In a gripper that clamps a robot to steel poles, two jaws pull the pole against this part. Datum: x towards the pole from the gripper's mounting face, y across, z along the pole.

- Poles of 80 to 120 mm must centre themselves, through a bonded rubber pad 4 mm thick; the jaws press with 1.2 kN.
- Two chassis plates, 8 mm thick, end at x 130 with middle planes at z -44 and z -90. M5 threads at y ±8; 4 mm dowels at y 0.
- A worm on z -67 thrusts towards the pole with up to 8.9 kN, through a taper bearing of 35 x 11.75, with its open side at x 122. Behind the cup: a 0.5 mm shim, and 2 mm of room, 30 across, for the cage.
- Two load cells, 12 x 3 mm, at y 21, z -91 and y -21, z -5. Each props a leaf of 58 x 16 x 3 mm, held by two M3 screws, that the pole presses on.
- A shell screw passes at y 0, z -97.5.
- Needed: 40 a year.

A vee centres any pole in the range. With flanks of 25° the pole bears (radius + 4) x sin 25° from the middle: 19 mm out for the smallest pole and 27 for the largest. The flat floor ends at 13.5 mm and the palm at 30, so every size lands on the flanks.

The worm's thrust is the larger load, so the bearing sits in a boss between the two plates, 24 mm from their screws. I mill the palm from 7075-T6 and anodise it. In front of the cage's room 4.25 mm of metal stays. The cup pushes on the rim round it, which is down to about 3 mm where a leaf's rebate passes, and only about 1.5 mm parts the rebate's corner from the cage's room; that place needs a test at full thrust.

Each flank has a rebate that lays the leaf flush. It is 0.3 mm deeper under the free part, so only the cell props it there. An 8 mm hole behind each cell takes its lead. Screw heads are sunk 5.4 mm, clear of the pole. The back is milled first, then each flank is laid level for its rebate.

The part in CadQuery (millimetres):

```python
"""Palm. Bears on the pole through its pad, and takes the worm's thrust in its boss."""

import math
import cadquery as cq

PITCH = {2.5: 0.45, 3: 0.5, 4: 0.7, 5: 0.8}
CLEARANCE = {2.5: 2.9, 3: 3.4, 4: 4.5, 5: 5.5}
PLAY = 0.04  # on pilots and bonded seats
LEAD = 0.5

SHIM_T = 0.5
DOWEL_D = 4
JAW_Z = -59
PALM_BACK = 130
PALM_FRONT = 140
PALM_W = 60
PALM_Z = (-102, 5)
PALM_CORNER = (10, 4)
VEE = 25
VEE_FLOOR = 27
FORCE_CELL, FORCE_AT, FORCE_LEAD = (12, 3), {"outer force": (21, -91), "inner force": (-21, -5)}, 8  # one under each end of the pad
LEAF_T = 3
LEAF_X = (-6, 52)
LEAF_Y = (-8.5, 7.5)
LEAF_R = 3
LEAF_ROOT, LEAF_GAP, LEAF_SCREWS, LEAF_THREAD = 36, 0.3, [(40, 1), (48, 1)], 6
SINGLE_T = 8
WHEEL_W = 22
WHEEL_WEB = 15
PALM_BOSS = 122
PALM_BOSS_W = 44
PALM_SINK = 5.4
PALM_SCREW_Y = 8
THRUST_BEARING = (15, 35, 11.75)
CAGE_ROOM = (30, 2)  # across, deep: what the 30202 asks for its cage behind the cup, where a puller also takes hold
THRUST_BORE = THRUST_BEARING[1] - 0.025
CHASSIS_GAP = 38
CHASSIS_T = 8
LUG_Z = -97.5
LUG_SINK = 7.3
VEE_SLOPE, VEE_COS = math.tan(math.radians(VEE)), math.cos(math.radians(VEE))
VEE_APEX = PALM_FRONT - VEE_FLOOR / 2 * VEE_SLOPE
LEVER_TOP = JAW_Z + SINGLE_T / 2
WHEEL_Z = LEVER_TOP - SINGLE_T - WHEEL_WEB
WORM_Z = WHEEL_Z + WHEEL_W / 2
TOP_Z, BOTTOM_Z = WORM_Z + CHASSIS_GAP / 2, WORM_Z - CHASSIS_GAP / 2  # inner faces of the two plates
TOP_MID = TOP_Z + CHASSIS_T / 2
BOTTOM_MID = BOTTOM_Z - CHASSIS_T / 2
PALM_SCREWS, PALM_DOWELS = ([(y, z) for z in (TOP_MID, BOTTOM_MID) for y in ys] for ys in ((PALM_SCREW_Y, -PALM_SCREW_Y), (0,)))
LUG_SCREWS = [(0, LUG_Z)]
PALM_HOLES = [(PALM_SCREWS, CLEARANCE[5], 9.5, PALM_SINK), (LUG_SCREWS, 3.2, 6.2, LUG_SINK)]  # places, hole, counterbore and its depth


def on_flank(y, z):
    """On the metal of the palm's vee; y looks to the palm's middle."""
    side = math.copysign(1, y)
    return cq.Plane(
        origin=(VEE_APEX + abs(y) * VEE_SLOPE, y, z),
        xDir=(0, 0, side),
        normal=(VEE_COS, -side * math.sin(math.radians(VEE)), 0),
    )


def leaf_rebate(end):
    """Open to the palm's side."""
    left, inner = LEAF_X[0] - LEAF_GAP, LEAF_Y[1] + LEAF_GAP
    corners = [(left, -PALM_W / 2), (end, -PALM_W / 2), (end, inner), (left, inner)]
    return cq.Sketch().polygon(corners + corners[:1]).vertices().fillet(LEAF_R)


def behind_vee():
    """All that lies behind the palm's face."""
    half = [
        (PALM_BOSS - 10, PALM_W),
        (VEE_APEX + PALM_W * VEE_SLOPE, PALM_W),
        (PALM_FRONT, VEE_FLOOR / 2),
    ]
    return (
        cq.Workplane("XY", origin=(0, 0, PALM_Z[0] - PALM_W))
        .polyline(half + [(x, -y) for x, y in half[::-1]])
        .close()
        .extrude(PALM_Z[1] - PALM_Z[0] + 2 * PALM_W)
    )


def palm_blank():
    """The two corners at the low end of z are cut off, to follow the shell round the palm."""
    side, low = PALM_W / 2, PALM_Z[0]
    half = [(side, PALM_Z[1]), (side, low + PALM_CORNER[1]), (side - PALM_CORNER[0], low)]
    return (
        cq.Workplane("YZ", origin=(PALM_BACK, 0, 0))
        .polyline(half + [(-y, z) for y, z in half[::-1]])
        .close()
        .extrude(PALM_W / 2)
        .edges("|X")
        .fillet(2)
    )


palm = palm_blank().intersect(behind_vee())

# boss with the seat of the thrust bearing
boss = cq.Workplane("YZ", origin=(PALM_BOSS, 0, WORM_Z))
palm = (
    palm.union(boss.rect(PALM_BOSS_W, CHASSIS_GAP - 2 * PLAY).extrude(PALM_BACK - PALM_BOSS))
    .cut(boss.circle(THRUST_BORE / 2).extrude(THRUST_BEARING[2] + SHIM_T))
    .cut(boss.circle(CAGE_ROOM[0] / 2).extrude(THRUST_BEARING[2] + CAGE_ROOM[1]))
    .faces("<X")
    .edges("%CIRCLE")
    .chamfer(LEAD)
)

# screws and dowels
front = cq.Workplane("YZ", origin=(PALM_FRONT, 0, 0))
for points, across, head, sink in PALM_HOLES:
    palm = palm.copyWorkplane(front).pushPoints(points).cboreHole(across, head, sink, PALM_FRONT - PALM_BACK)
palm = palm.copyWorkplane(front).pushPoints(PALM_DOWELS).hole(DOWEL_D + PLAY / 2, PALM_FRONT - PALM_BACK)

# leaves and force cells
for spot in FORCE_AT.values():
    flank = on_flank(*spot)
    root = cq.Workplane(flank).workplane(offset=-LEAF_T)
    under_cell = flank.toWorldCoords((0, 0, -LEAF_T - FORCE_CELL[1]))
    palm = (
        palm.cut(cq.Workplane(flank).placeSketch(leaf_rebate(LEAF_X[1] + LEAF_GAP)).extrude(-LEAF_T))
        .cut(cq.Workplane(flank).placeSketch(leaf_rebate(LEAF_ROOT)).extrude(-LEAF_T - LEAF_GAP))
        .cut(cq.Workplane(flank).circle((FORCE_CELL[0] + 0.1) / 2).extrude(-LEAF_T - FORCE_CELL[1]))
        # blind threads, drilled three pitches deeper
        .cut(root.pushPoints(LEAF_SCREWS).circle(3 / 2).extrude(-LEAF_THREAD))
        .cut(root.pushPoints(LEAF_SCREWS).circle((3 - PITCH[3]) / 2).extrude(-LEAF_THREAD - 3 * PITCH[3]))
        # behind the middle of each force cell
        .cut(
            cq.Workplane("YZ", origin=(PALM_BACK, under_cell.y, under_cell.z))
            .circle(FORCE_LEAD / 2)
            .extrude(PALM_W / 2)
        )
    )

result = palm
```
